- Fills the gap between a gear's spigot and a drive tube in a robot's forearm, and passes the torque from one to the other.
- Gear spigot: 29.8 mm across, 31 mm long. A ball bearing of 30 mm bore has to slide over it to its seat before the bush goes on.
- Drive tube: carbon fibre, 35 mm bore, pushed over the bush last.
- All three are joined with adhesive, which wants 0.2 mm on the diameter.
- Torque up to 4 N m, both ways; speed up to 4,670 rpm, so it must run true.
- Closed space, which a little gear grease may reach.
- Quantity: 300 a year.

The bearing must pass the spigot, so the spigot cannot be as thick as the tube's bore. A separate ring, added once the bearing is in place, makes up the difference.

It is 30 mm in the bore and 34.8 mm outside, which leaves the adhesive its 0.2 mm on both faces. At 30 mm long it covers nearly the whole spigot. The inner joint carries the higher stress: 2 × 4,000 / (π × 29.8² × 30) = 0.1 MPa, very little for a structural adhesive.

The wall is only 2.4 mm, and at this speed it must be even all round. I turn and bore it from C45, which bonds well and keeps its shape in the chuck. Small lead-ins on the edges, inside and out, help it over the spigot and into the tube.

The model, in FreeCAD:

```python
"""Middle tube bush."""

import FreeCAD as App
import Part
from FreeCAD import Vector

FOREARM = 1350
LEAD_IN = 0.5

BEARINGS = {"6806": (30, 42, 7)}
DRIVE_TUBES = {5: (38, 1.5, 153, FOREARM - 36)}  # d, wall, start, end
BOND, BOND_GAP = 30, 0.2  # each finished end is bonded in cold, in a fixture that holds its bearing seat and sets the length


def ring(bore, outside, z0, z1):
    outer = Part.makeCylinder(outside / 2, z1 - z0, Vector(0, 0, z0))
    inner = Part.makeCylinder(bore / 2, z1 - z0, Vector(0, 0, z0))
    return outer.cut(inner)


def make_middle_tube_bush():
    d, wall, start, end = DRIVE_TUBES[5]
    z = FOREARM - end
    bush = ring(BEARINGS["6806"][0], d - 2 * wall - BOND_GAP, z, z + BOND)  # bonded on once the bearing has passed the spigot
    # a lead-in on each square corner that juts out, at the ends of a bore too
    rims = [e for e in bush.Edges if isinstance(e.Curve, Part.Circle)]
    return bush.makeChamfer(LEAD_IN, rims)


result = make_middle_tube_bush()
Part.show(result)
```
